Friction drives a combat robot's weapon ring: motors stand inside it, and each needs a tread between its bell and the ring's steel bore. The bell is 27.9 mm in diameter, with its axis parallel to the ring's and 71 mm from it. The bore has a radius of 87.65 mm and a contact face 3.8 mm wide, which can float by up to 0.6 mm. A spring presses the motor outward with 24 N, and can follow 0.8 mm of wear. The motor gives 0.087 N m at up to 18,500 rpm; in a hit the tread must slip, not tear. At assembly the ring is lowered over it from above. Oiled bearings run just outside the bore. Eight a year are needed.

Grip on ground steel calls for rubber, and the oiled bearings nearby call for a kind that oil doesn't swell: nitrile.

The bore is 28 mm, which leaves 0.05 mm all round for the adhesive. The outside is 33.5 mm, so the wall is 2.75 mm. At 71 mm from the ring's axis the tread overlaps the steel by 71 + 16.75 - 87.65 = 0.1 mm, which the spring flattens. The drive needs 0.087 / 0.01675 = 5.2 N at the tread.

It is 6 mm high. The lower 5 mm is the tread, which covers the 3.8 mm face with 0.6 mm to spare on each side for the float. The upper 1 mm is a 45° chamfer: as the ring comes down, it pushes the motor inward against its spring.

At 18,500 rpm an eccentric tread would shake the motor. Bore and tread are therefore turned from tube in one chucking.

CAD program (CadQuery, mm):

```python
"""Motor tyre."""

import cadquery as cq

TYRE_D, TYRE_BORE, TYRE_H, TYRE_LEAD_IN = 33.5, 28, 6, 1  # the spring flattens it 0.1 on the bore

# bore and tread are cut in one chucking; the chamfer leads the ring on
result = (
    cq.Workplane("XY")
    .circle(TYRE_D / 2)
    .circle(TYRE_BORE / 2)
    .extrude(TYRE_H)
    .faces(">Z")
    .edges(cq.selectors.RadiusNthSelector(-1))
    .chamfer(TYRE_LEAD_IN)
)
```
